A field robot's body pod needs its end closed against rain and brushing twigs, and 60 such closures are needed a year. Measured from the robot's middle and the ground, the pod's flat roof stops 455 mm out at a height of 1,140, its inner and outer walls leave 454 mm between them, its outer shoulder has a radius of 270 mm, and its lower edge hangs at 725; both walls are trimmed to follow this part. Inside, a steering unit's cables arch up to 1,026 mm at 700 out, a floor's apron hangs 844 out, and the end must stay behind the tyre, which reaches 990 out.

A domed end would need a die, so I use flat facets: one blank of 1.5 mm DC01, laser-cut and creased twice, with an inside radius equal to the sheet.

From the roof a long facet falls at 20° to 865 mm out. At 700 out it still passes more than 20 mm above the cables. A second facet drops to the tip at 920 mm out and 850 high, 70 mm behind the tyre's front, so that a wall meets rubber first. The third runs back under the tip to 850 mm out at the lower edge, just clear of the apron.

The long facet's outer edge, and the second's down to 870 high, are cut to the curves that the 270 mm shoulder makes in their sloping planes, so the sheets meet edge to edge. The corners are welded, ground flush and painted with the pod. DC01 folds, welds and grinds easily.

CAD program (build123d, mm):

```python
"""Pod end. The three facets that close the right pod's tail and the left pod's nose."""

import functools
import math
from build123d import *

SKIN = 1.5  # sheet and inside bend radius
POD_IN, POD_OUT, ROOF_Z, SKIRT_Z = 278, 735, 1140, 725
SHOULDER_R = 270
SHOULDER_X, SHOULDER_Z = POD_OUT - SHOULDER_R, ROOF_Z - SHOULDER_R  # origin of the pod's pieces
CREASE_Y, SLOPE, BROW_Y = 455, 20, 865
BROW_Z = ROOF_Z - (BROW_Y - CREASE_Y) * math.tan(math.radians(SLOPE))
TIP_Y, TIP_Z, CHIN_Y = 920, 850, 850


def beside(points, t):
    """The line that runs t to the left of the given one."""
    ways = [(Vector(b) - Vector(a)).normalized() for a, b in zip(points, points[1:])]
    lefts = [Vector(-w.Y, w.X) for w in ways]
    mitres = [(a + b) / (1 + a.dot(b)) for a, b in zip(lefts[:1] + lefts, lefts + lefts[-1:])]
    return [(p[0] + t * m.X, p[1] + t * m.Y) for p, m in zip(points, mitres)]


def rounded(points, radii):
    """An outline; radii gives the corners that are rounded."""
    with BuildSketch() as outline:
        Polygon(*points, align=None)
        for corner, r in radii.items():
            fillet(outline.vertices().sort_by_distance(Vector(corner))[0], r)
    return outline.sketch


SIDE_VIEW = [(y, z - SHOULDER_Z) for y, z in ((CHIN_Y, SKIRT_Z), (TIP_Y, TIP_Z), (BROW_Y, BROW_Z), (CREASE_Y, ROOF_Z), (0, ROOF_Z))]
INNER_VIEW = beside(SIDE_VIEW, SKIN)[:-1]
INNER_R = SHOULDER_R - SKIN
POD_EDGE = POD_IN + SKIN - SHOULDER_X


@functools.cache
def pod_room():
    """The room inside a pod. Its sheets meet along its edges, and the open corners are welded and ground flush."""
    outline = INNER_VIEW + [(-y, z) for y, z in INNER_VIEW[::-1]]
    with BuildPart() as room:
        with BuildSketch(Plane.XZ):
            add(rounded([(POD_EDGE, -SHOULDER_R), (INNER_R, -SHOULDER_R), (INNER_R, INNER_R), (POD_EDGE, INNER_R)], {(INNER_R, INNER_R): INNER_R}))
        extrude(amount=TIP_Y, both=True)
        with BuildSketch(Plane.YZ):
            add(rounded(outline, {(end * y, z): SKIN for y, z in INNER_VIEW[1:3] for end in (-1, 1)}))
        extrude(amount=POD_OUT, both=True, mode=Mode.INTERSECT)
    return room.part


with BuildPart() as end:
    for face in pod_room().faces().filter_by(lambda f: f.normal_at().Y > 0.01):
        thicken(face, SKIN)

result = end.part
```
